Behind the shoulder of a measuring arm the housing is open for its wiring. A cover must close it, take knocks from hands and workpieces without chipping, and come off for service. The origin is on the link's axis level with the hinge; x points to the hinge, z along the link.
- Opening: in the plane z = -4 - 0.364 x, from x -38 to 54. Round the link's axis its outside is 76 mm across.
- Sides: recesses with floors at y ±35.1 and M3 threads at x 29.5, z 15.
- Rim corners: M2.5 threads at x 47.5, y ±26.5.
- Wiring: reaches z -17 between x 18 and 42.
- A stop pad strikes the housing from x 54 on.
- Counterbalance levers move with the housing and cover the side threads, between y ±41 and ±76.
- With the arm upright, a deck lies at z -36.5 from x 24 on.
- 600 a year.

A hard shell would chip or mark the workpiece, so the cover is TPU with a 2.5 mm wall. Soft material needs holding in more places: two tabs, 2.6 mm thick, lie in the side recesses under countersunk M3 screws, and two M2.5 screws hold the corners nearest the hinge. Their heads sit at the bottom of 5 mm wells, out of reach of knocks.

The levers stand only 3 mm off the tabs, and the M3 screws are 8 mm long, so behind the levers they can be neither reached nor drawn out. With closed holes in the tabs, the levers would have to come off first. Instead the screws stay in the housing, and a slot runs from each hole to the tab's tip, flared like the screw's head. At its narrowest it is 2.4 mm wide, against the screw's 3 mm: each side gives 0.3 mm, for which the recess leaves 0.5 mm, and the soft tab snaps over the screw. For service the arm is lowered, the two M2.5 screws are taken out, and the cover is pulled straight off along z with the levers in place. An open slot holds less against that pull than a closed hole, but the heads still keep the tabs in their recesses and the corner screws hold the cover on. The M3 screws are set flush, with thread locker, before the levers are fitted, since they can't be tightened afterwards.

The crown is a shallow curve. It falls from about z -3 at the back to about z -35 by the hinge, which clears the wiring and stays above the deck. The cover ends at x 53.4, so the stop pad never lands on it.

It is injection moulded and parted along the slanted rim. The sides lean 0.7 degrees for release, and the holes in the tabs are drilled afterwards in a jig because they lie across the draw. The slots run along the draw and are moulded, 1 degree wider toward the tip on each side. A triangular panel is sunk 0.7 mm into the crown.

CAD program (build123d, mm):

```python
"""Shoulder rear cover. Closes the two-axis housing. With elbow = True the program draws the elbow's cover instead, which carries a spinning knob."""

import math
from functools import cache
from build123d import *

CLEARANCE = {2: 2.4, 2.5: 2.9, 3: 3.4, 4: 4.5, 5: 5.5, 6: 6.6, 8: 9}
DRAFT = 1
CORNER_R = 1.3
HOUSING_D = 76
BARREL_D = 70
BARREL_HALF = 37
RIM_Z, RIM_SLOPE, RIM_END = -4, 20, 54  # the slanted rear opening of the two-axis housing
KNOB_Z = (-54, -35.5)
SPIGOT_D = 54
DOWN = (Align.CENTER, Align.CENTER, Align.MAX)
ADD, CUT, KEEP = Mode.ADD, Mode.SUBTRACT, Mode.INTERSECT


def sin(degrees):
    return math.sin(math.radians(degrees))


def cos(degrees):
    return math.cos(math.radians(degrees))


def tan(degrees):
    return math.tan(math.radians(degrees))


def level(z):
    """The plane of a plan (x, y) at height z."""
    return Plane.XY.offset(z)


def side(y):
    """The plane of a side view (x, z) at y; it extrudes toward -y."""
    return Plane.XZ.offset(-y)


def outline(points, plane=Plane.XY):
    """A sketch through corners (u, v), rounded corners (u, v, radius) and arcs ("via", u, v)."""
    edges = []
    for k, p in enumerate(points):
        after = points[(k + 1) % len(points)]
        if p[0] == "via":
            edges.append(Edge.make_three_point_arc(points[k - 1][:2], p[1:], after[:2]))
        elif after[0] != "via":
            edges.append(Edge.make_line(p[:2], after[:2]))
    face = Face(Wire(edges))
    for u, v, radius in (p for p in points if p[0] != "via" and len(p) == 3):
        face = face.fillet_2d(radius, [face.vertices().sort_by_distance((u, v, 0))[0]])
    return plane.location * (face if face.normal_at().Z > 0 else -face)


def seat(at, out=(0, 0, 1)):
    """A place on a face, with z pointing out of it."""
    return Location(Plane(at, z_dir=out))


def lifted(seats, by):
    return [s * Pos(0, 0, by) for s in seats]


def plug(seats, d, depth, mode=ADD):
    """A round body under each seat."""
    with Locations(*seats):
        Cylinder(d / 2, depth, align=DOWN, mode=mode)


def boss(seats, d, depth, mode=ADD):
    """A moulded boss under each seat; it widens toward its root."""
    with Locations(*seats):
        Cone(d / 2 + depth * tan(DRAFT), d / 2, depth, align=DOWN, mode=mode)


def drill(seats, d, depth):
    plug(seats, d, depth, CUT)


def countersink(seats, m, depth):
    """For ISO 10642 screws."""
    drill(seats, CLEARANCE[m], depth)
    with Locations(*seats):
        Cone(m / 2, 1.12 * m, 0.62 * m, align=DOWN, mode=CUT)


TAB_T, TAB_SEATS = 2.6, {y: Pos(0, y * (BARREL_HALF - 1.9), 0) * Rot(-0.7 * y, 0, 0) for y in (-1, 1)}  # the tabs lean out with the cover's draft
TAB_SCREWS = [TAB_SEATS[y] * seat((29.5, y * TAB_T, 15), (0, y, 0)) for y in (-1, 1)]  # at the shoulder they stay in, behind the levers
SQUEEZE = 0.3  # by which each side of a tab's slot gives as it snaps over the screw
CORNER_SCREWS = [seat((47.5, y, -24.5), (0, 0, -1)) for y in (-26.5, 26.5)]  # of the shoulder's rear cover


def rim(x):
    return RIM_Z - x * tan(RIM_SLOPE)


def tab_outline():
    return outline([(19.6, rim(19.6) - 2), (39.4, rim(39.4) - 2), (33.5, 17), ("via", 29.5, 20.3), (25.5, 17)], side(0))


def slot_section(y, z):
    """Plan at height z of the slot from a tab's hole to its tip: the M3 screw's own section, less the squeeze."""
    more = (z - 15) * tan(DRAFT) - SQUEEZE
    half = [(1.5 + more, -1), (1.5 + more, TAB_T - 0.62 * 3), (1.12 * 3 + more, TAB_T), (1.12 * 3 + more, TAB_T + 1)]
    return outline([(29.5 + x, y * t) for x, t in half] + [(29.5 - x, y * t) for x, t in half[::-1]], level(z))


def cover_crown(elbow, wall):
    """Side view of a rear cover's top, a wall below its outside."""
    r, z = HOUSING_D / 2, -BARREL_D / 2 + wall
    return [(-r - 5, z), (RIM_END + 5, z)] if elbow else [(-r - 5, 1 + 1.2 * wall), ("via", 5, -25 + wall), (RIM_END + 5, z - 0.5)]


@cache
def cover_body(elbow, wall):
    """Skin of a rear cover, or the room a wall inside it; both run on past the rim."""
    def plan(z):
        r, x = HOUSING_D / 2 - wall - (12 - z) * tan(0.7), RIM_END - 0.2 - wall - (12 - z) * tan(0.7)
        y = (r - x * sin(0.8)) / cos(0.8)
        return outline([(x, -y), (x, y), (r * sin(0.8), r * cos(0.8)), ("via", -r, 0), (r * sin(0.8), -r * cos(0.8))], level(z))
    with BuildPart() as body:
        loft([plan(25), plan(-40)], ruled=True)
        extrude(outline([*cover_crown(elbow, wall), (RIM_END + 5, 24), (-HOUSING_D / 2 - 5, 24)], side(45)), 90, mode=KEEP)
        crown = body.faces().sort_by(lambda f: f.center().Z - 0.001 * f.area)[0]
        if elbow and wall:  # the corners inside
            fillet([e for e in body.edges() if e in crown.edges() or e in body.faces().sort_by(Axis.X)[-1].edges() and e.center().Z < 20], max(3 - wall, CORNER_R))
        else:
            fillet([e for e in crown.edges() if e.center().X < RIM_END - 6], (3 if elbow else 6) - 0.9 * wall)
        if elbow:
            boss([seat((0, 0, KNOB_Z[0] - 0.5 + wall), (0, 0, -1))], SPIGOT_D - 0.5 - 2 * wall, 20.5)
            end, root = body.edges().filter_by(lambda e: e.is_closed).sort_by(Axis.Z)
            fillet(root, CORNER_R + wall)  # under the knob
            if wall:
                fillet(end, CORNER_R)
    return body.part


KNOB_CAP_SCREWS = [seat((0, y, KNOB_Z[0] - 3), (0, 0, -1)) for y in (-12, 12)]
elbow = False
drilled = True

r = HOUSING_D / 2
with BuildPart() as cover:
    add(cover_body(elbow, 0))
    add(cover_body(elbow, 2.5), mode=CUT)
    if not elbow:
        with BuildPart():
            boss([s * Pos(0, 0, -6) * Rot(180, 0, 0) for s in CORNER_SCREWS], 8.6, 18)
            add(cover_body(elbow, 1), mode=KEEP)
        boss([s * Rot(180, 0, 0) for s in CORNER_SCREWS], 5, 12, CUT)
        drill(CORNER_SCREWS, CLEARANCE[2.5], 6)
    extrude(outline([(-r - 2, rim(-r - 2)), (RIM_END + 2, rim(RIM_END + 2)), (RIM_END + 2, 30), (-r - 2, 30)], side(45)), 90, mode=CUT)
    for y, place in TAB_SEATS.items():
        extrude(place * tab_outline(), -TAB_T * y)
        if not elbow:  # the cover snaps off its screws
            loft([place * slot_section(y, z) for z in (15, 21)], ruled=True, mode=CUT)
    if elbow:
        boss([seat((0, s.position.Y, KNOB_Z[0] + 8)) for s in KNOB_CAP_SCREWS], 6, 6.5)
        drill(lifted(KNOB_CAP_SCREWS, -2.5), 2.3, 9)
    else:
        with BuildPart(mode=CUT):
            extrude(outline([(-22, 0, 1.5), (40, -15, 1.5), (40, 15, 1.5)], level(-40)), 40)
            extrude(outline([*cover_crown(elbow, 0.7), (RIM_END + 5, 24), (-r - 5, 24)], side(45)), 90, mode=CUT)
    if drilled:
        countersink(TAB_SCREWS, 3, TAB_T)

result = cover.part
```
